A rover's wheel beam rocks up to 30° each way on a post. This part is fixed to the beam and turns in the post's bearings. Distances run from the beam's outer face toward the post.

- Beam: 49 mm thick, with a reamed bore of 25.04 mm. Four M4 threads on a 36 mm circle open toward the outer face.
- Two bearings, 25 mm bore and 12 mm wide, at 55 to 67 mm and 108 to 120 mm.
- A slotted nut, M25 × 1.5 and 7 mm high, clamps their inner rings from 120 mm. A loose ring at 49 to 55 mm and a sleeve at 67 to 108 mm, both slipped over the shaft, pass the clamping force on to the beam.
- An angle sensor's rubber coupling, 12.3 × 8.3 mm when free and 5 mm long, is squeezed into a slot of 12 × 8 mm with 2 mm corners in the end face at 131 mm, and so turns without play.
- Load: 300 N m of bending between beam and first bearing, and 730 N along the axis.
- Keep it light.
- Six a year.

The bearings fix the diameter at 25 mm, so strength has to come from the material. I turn the shaft from 42CrMo4.

A bore of 18 mm runs from the flange end to the 100 mm mark and takes out about 0.2 kg. What remains has a section modulus of 1,120 mm³, so 300 N m gives 270 MPa, which tempered steel carries with room to spare. The bore stops there, which leaves solid metal under the nut's thread and the sensor slot.

A flange of 46 mm, 4 mm thick, lies on the beam's outer face with four 4.5 mm holes on the 36 mm circle. It passes the axial load to the beam and makes the shaft turn with it.

The far end has a milled slot of 12 × 8 mm, 5.5 mm deep, so the coupling lies wholly inside it. The bearing seats are held to js6.

The model, in build123d:

```python
"""Pivot shaft."""

import math
from build123d import *

CLEAR = {3: 3.4, 4: 4.5, 5: 5.5, 6: 6.6}
LEAD = 0.5  # lead-in chamfer
POT_SHAFT_L = 12
TANG_H = 5
TANG_DEPTH = 5.5
TANG_SLOT = (12, 8, 2)
BEAM_W = 46
PLATE_T = 1.5
SHAFT_D, SHAFT_BORE, SHAFT_FLANGE_D, SHAFT_FLANGE_T, SHAFT_PCD = 25, 18, 46, 4, 36
PIVOT_GAP = 3
HOUSING_L = 68
MOUNT_T = 18
BEAM_FACE = BEAM_W / 2 + PLATE_T
NUT_Z = 2 * BEAM_FACE + PIVOT_GAP + HOUSING_L
SHAFT_L = NUT_Z + MOUNT_T - POT_SHAFT_L + TANG_H
PIVOT_SHAFT_SECTION = [
    (0, NUT_Z - 20), (SHAFT_BORE, NUT_Z - 20), (SHAFT_BORE, -SHAFT_FLANGE_T, LEAD), (SHAFT_FLANGE_D, -SHAFT_FLANGE_T, LEAD),
    (SHAFT_FLANGE_D, 0), (SHAFT_D, 0), (SHAFT_D, SHAFT_L, 1), (0, SHAFT_L)]
UP = (0, 0, 1)
HANGING = (Align.CENTER, Align.CENTER, Align.MAX)


def polar(radius, angle, z=0):
    return (radius * math.cos(math.radians(angle)), radius * math.sin(math.radians(angle)), z)


def bolt_circle(pcd, count, z, start=0):
    return [polar(pcd / 2, start + 360 * k / count, z) for k in range(count)]


def facing(spots, way):
    """Places at the spots whose z points out of the face."""
    return [Location(Plane(origin=spot, z_dir=way)) for spot in spots]


def drill(spots, way, d, depth):
    with Locations(*facing(spots, way)):
        Cylinder(d / 2, depth, align=HANGING, mode=Mode.SUBTRACT)


def half_section(corners):
    """The sketch of a turned section, to revolve about z."""
    with BuildSketch(Plane.XZ) as sketch:
        with BuildLine():
            Polyline(*[(c[0] / 2, c[1]) for c in corners], close=True)
        make_face()
        for d, z, size in (c for c in corners if len(c) == 3):
            chamfer(sketch.vertices().sort_by_distance((d / 2, z))[0], size)
    return sketch.sketch


def tang_slot(z):
    """The sketch of the slot in a shaft's end that turns an angle sensor."""
    with BuildSketch(Plane.XY.offset(z)) as sketch:
        RectangleRounded(*TANG_SLOT)
    return sketch.sketch


with BuildPart() as shaft:
    revolve(half_section(PIVOT_SHAFT_SECTION), Axis.Z)
    drill(bolt_circle(SHAFT_PCD, 4, 0), UP, CLEAR[4], SHAFT_FLANGE_T)
    extrude(tang_slot(SHAFT_L), -TANG_DEPTH, mode=Mode.SUBTRACT)

result = shaft.part
```
